The last joint of a painting robot turns the gun at up to 300°/s, and this part holds its spindle in the wrist's head. The head's front face is the datum: 68 mm across but cut flat on one side, 25 mm from the axis, with a 42 mm bore and four M3 threads on a 49 mm circle, at 45° to the flat. Against the flat lies the neck's flange, 4 mm thick, which comes to 1 mm behind the datum. Inside, a gear comes to 5 mm behind that face.

The spindle runs in two ball bearings of 15 × 28 × 7 mm, with 5 mm between their inner rings; the front one ends 15 mm ahead of the datum. A lip seal of 22 × 28 × 4 mm keeps paint mist out, and the spindle's 40 mm flange begins 21 mm ahead. The payload is 4 kg, centred 111 mm ahead, and the gear pushes the spindle sideways with up to 1 kN, 15 mm behind the datum. Every gram here loads the whole arm. The yearly need is 50.

At the far end of the arm the part should be light, so it is 6061-T6, turned and drilled.

The bearings are only 12 mm apart between centres. The payload puts 39.2 N × 111.5 / 12 = 364 N on the front one, and the gear 1 kN × 26.5 / 12 = 2.2 kN on the rear one. Over a 28 × 7 mm seat even that is 11 MPa, so a 3 mm wall is enough at the front, and the barrel is 34 mm outside.

The rear bearing sits partly inside the head's mouth, in a spigot that reaches 4 mm in and stops 1 mm short of the gear. A land of 24 mm bore and 5 mm length parts the two seats, so each outer ring has a shoulder. The front seat runs on to the end and takes the seal as well. The nose ends 20 mm ahead, 1 mm from the turning flange. A 58 mm rim, 4 mm thick, takes countersunk M3 screws. It overhangs the head's flat by 4 mm, and clears the neck's flange there by 1 mm.

The part in CadQuery (millimetres):

```python
"""Head nose. Z runs forward along the spindle, and the head's front face, the datum, is at z = 30."""

import cadquery as cq

CLEAR = {3: 3.4, 4: 4.5, 5: 5.5, 6: 6.6, 8: 9, 10: 11, 12: 13.5, 16: 18}
SUNK_HEAD = 2.24  # times the thread
BEARINGS = {"6800": (10, 19, 5), "6902": (15, 28, 7), "6804": (20, 32, 7), "6805": (25, 37, 7), "6205": (25, 52, 15),
            "DU2552": (25, 52, 37), "6807": (35, 47, 7), "71907": (35, 55, 10), "32907": (35, 55, 14)}
PLAY = 0.04
SEAT_GRIP = 0.01
SEAT_6902 = BEARINGS["6902"][1] - SEAT_GRIP
HEAD_FLAT = 25
HEAD_FRONT = 30
HEAD_BORE = 42
HEAD_CIRCLE, HEAD_FLANGE = 49, 58
NOSE_BEARING = 45
NOSE_END = 50
EDGE = 0.5

# outside going up, then inside coming back down, as (radius, z)
profile = [
    ((HEAD_BORE - PLAY) / 2, HEAD_FLAT + 1),
    ((HEAD_BORE - PLAY) / 2, HEAD_FRONT),
    (HEAD_FLANGE / 2, HEAD_FRONT),
    (HEAD_FLANGE / 2, HEAD_FRONT + 4),
    (34 / 2, HEAD_FRONT + 4),
    (34 / 2, NOSE_END),
    (SEAT_6902 / 2, NOSE_END),
    (SEAT_6902 / 2, NOSE_BEARING - 7),
    (24 / 2, NOSE_BEARING - 7),
    (24 / 2, HEAD_FLAT + 8),
    (SEAT_6902 / 2, HEAD_FLAT + 8),
    (SEAT_6902 / 2, HEAD_FLAT + 1),
]

# a chamfer on each edge that stands out: both ends, the flange's rim and the shoulder between the bearings
nose = (
    cq.Workplane("XZ")
    .polyline(profile)
    .close()
    .revolve(360, (0, 0, 0), (0, 1, 0))
    .faces("<Z or >Z").edges().chamfer(EDGE)
    .edges(cq.selectors.RadiusNthSelector(-1)).chamfer(EDGE)
    .edges(cq.selectors.RadiusNthSelector(0)).chamfer(EDGE)
)

nose = (
    nose.copyWorkplane(cq.Workplane("XY", origin=(0, 0, HEAD_FRONT + 4)))
    .polarArray(HEAD_CIRCLE / 2, 45, 360, 4)
    .cskHole(CLEAR[3], SUNK_HEAD * 3, 90)
)

result = nose
```
